Centre piece of a 15,000 rpm centrifuge rotor: it joins the aluminium body to the motor and anchors the lid's knob. Heights are from the large end of the motor cone.

- Motor: cone 18 mm at 0, 14 mm at 20; 2 N m of torque.
- Body: 26.0 mm bore between faces at 10 and 24; must stay centred and sealed by a 23.5 × 1.5 O-ring.
- Locknut KM5 (M25 × 1.5, 7 mm thick) under the body, 50 N m.
- Captive nut: 13.7 mm shank, 17.7 × 3 mm collar with its underside at 40; pulls down with 3 kN, must turn freely and rise 3 mm to a DIN 7993 B18 snap ring.
- Knob: 6 mm of M24 × 1.5 thread, at 37 to 43 when shut, five turns to release; above it a 24.5 mm runout up to 45.5, then a 22.0 mm bore, narrowing to 15 mm at 52, with a 21.5 × 1.5 O-ring in a 24.3 mm groove at 47.5.
- Steam at 121 °C; spilt samples.
- 1,500 a year.

Two threads, a ground cone and several grooves call for a steel that cuts freely and bears steam, so the hub is turned from 303 bar. The seat and flange face are ground in one holding to run true together. The cone is finished to its gauge only once the hub is shrunk into the body and clamped, as both squeeze it, and must then run true to them within 0.01 mm.

The 26.025 mm seat is shrunk into the body. A 32 mm flange stops it on the bowl's floor, and its sloping top sheds spills. Just under the flange, a 23.6 mm groove squeezes the O-ring 20%.

Below, the M25 nose takes the locknut, with a 3 mm runout. Above, the M24 thread is 8 mm long and ends 7.5 mm above the start of the knob's thread, which gives the five turns. The 21.8 mm land over it passes through the knob's thread, leads it on, and squeezes the knob's O-ring by about 17%.

Inside, an 18 mm pocket leaves a shoulder round the 14 mm bore for the nut's collar. A groove near the mouth holds the snap ring.

The part in FreeCAD (millimetres):

```python
"""Hub. Heights count from 2 mm below the large end of the motor cone."""

import FreeCAD as App
import Part
from FreeCAD import Vector

FLOOR_Z = 26
WEB_Z = 12
SEAT_D, SEAT_FIT = 26, 0.025  # the hub is shrunk into the anodised bore, which still grips it at top speed
BREAK = 0.3
THREAD_D = 24
HUB_TOP, LAND_D, HUB_BORE = 51.5, 21.8, 18
THREAD_TOP, THREAD_END, RUNOUT_D, RUNOUT_W = 46.5, 38.5, 21.8, 3
HUB_FOOT, FLANGE_D, FLANGE_T, FLANGE_RISE = 2, 32, 2.5, 2  # the flange shuts the seat off from the bowl and sheds spills
NOSE_D, NOSE_RUNOUT_D = 25, 22.8  # M25 x 1.5 for the hub nut
CONE_D, CONE_L, CONE_TAPER = 18, 20, 1 / 5  # seat for the motor shaft
NUT_SEAT_Z = 42
WIRE_D, WIRE_Z, WIRE_GROOVE_W = 1.6, 48.5, 2  # snap ring DIN 7993 B18; a square groove for its round one
GROOVE_W = 2
SEAT_SEAL_Z = 24
SEAT_GROOVE_D = 23.6
HUB_SEAT_D = SEAT_D + SEAT_FIT
SHAFT_BORE = CONE_D - CONE_L * CONE_TAPER
HUB_UPPER = [
    (LAND_D / 2 - BREAK, HUB_TOP),
    (LAND_D / 2, HUB_TOP - 0.8),
    (LAND_D / 2, THREAD_TOP),
    (THREAD_D / 2, THREAD_TOP - 1),
    (THREAD_D / 2, FLOOR_Z + FLANGE_T + FLANGE_RISE, 1.5),
    (FLANGE_D / 2, FLOOR_Z + FLANGE_T),
]
HUB_LOWER = [
    (NOSE_D / 2 - 1, HUB_FOOT),
    (NOSE_D / 2, HUB_FOOT + 1),
    (NOSE_D / 2, WEB_Z + RUNOUT_W),
    (HUB_SEAT_D / 2, WEB_Z + RUNOUT_W + 1),
    (HUB_SEAT_D / 2, FLOOR_Z),
    (FLANGE_D / 2, FLOOR_Z),
]
HUB_CONE = [(CONE_D / 2 + 0.5, HUB_FOOT), ((CONE_D - 0.5 * CONE_TAPER) / 2, HUB_FOOT + 0.5), (SHAFT_BORE / 2, HUB_FOOT + CONE_L)]
HUB_POCKET = [
    (HUB_BORE / 2 + 0.6, HUB_TOP),
    (HUB_BORE / 2, HUB_TOP - 0.6),
    (HUB_BORE / 2, NUT_SEAT_Z),
    (SHAFT_BORE / 2 + BREAK, NUT_SEAT_Z),
    (SHAFT_BORE / 2, NUT_SEAT_Z - BREAK),
]
HUB_RUNOUT = (RUNOUT_D, THREAD_D, THREAD_END - RUNOUT_W, RUNOUT_W)
NOSE_RUNOUT = (NOSE_RUNOUT_D, NOSE_D, WEB_Z, RUNOUT_W)
GRINDING_RELIEF = (SEAT_D - 0.6, HUB_SEAT_D, FLOOR_Z - GROOVE_W, GROOVE_W)
SEAT_SEAL_GROOVE = (SEAT_GROOVE_D, HUB_SEAT_D, SEAT_SEAL_Z - GROOVE_W / 2, GROOVE_W)
WIRE_GROOVE = (HUB_BORE, HUB_BORE + WIRE_D, WIRE_Z + WIRE_D / 2 - WIRE_GROOVE_W, WIRE_GROOVE_W)


def section(*corners):
    """Half section of a turned shape."""
    points = [Vector(corner[0], 0, corner[1]) for corner in corners]
    return Part.Face(Part.makePolygon(points + points[:1]))


def core(corners):
    """Half section of all that lies between a profile and the axis."""
    return section((0, corners[0][1]), *corners, (0, corners[-1][1]))


def ring(inner, outer, z, width):
    return section((inner / 2, z), (outer / 2, z), (outer / 2, z + width), (inner / 2, z + width))


def turn(half):
    return half.revolve(Vector(0, 0, 0), Vector(0, 0, 1), 360)


hub = turn(core(HUB_UPPER + HUB_LOWER[::-1]))
for r, z, *rounding in HUB_UPPER:
    if rounding:
        edges = [
            e for e in hub.Edges
            if isinstance(e.Curve, Part.Circle)
            and abs(e.Curve.Radius - r) < 1e-5
            and abs(e.Curve.Center.z - z) < 1e-5
        ]
        hub = hub.makeFillet(rounding[0], edges)

hub = hub.cut(turn(core(HUB_CONE + HUB_POCKET[::-1])))
for groove in (HUB_RUNOUT, NOSE_RUNOUT, SEAT_SEAL_GROOVE, GRINDING_RELIEF, WIRE_GROOVE):
    hub = hub.cut(turn(ring(*groove)))

result = hub.removeSplitter()
Part.show(result)
```
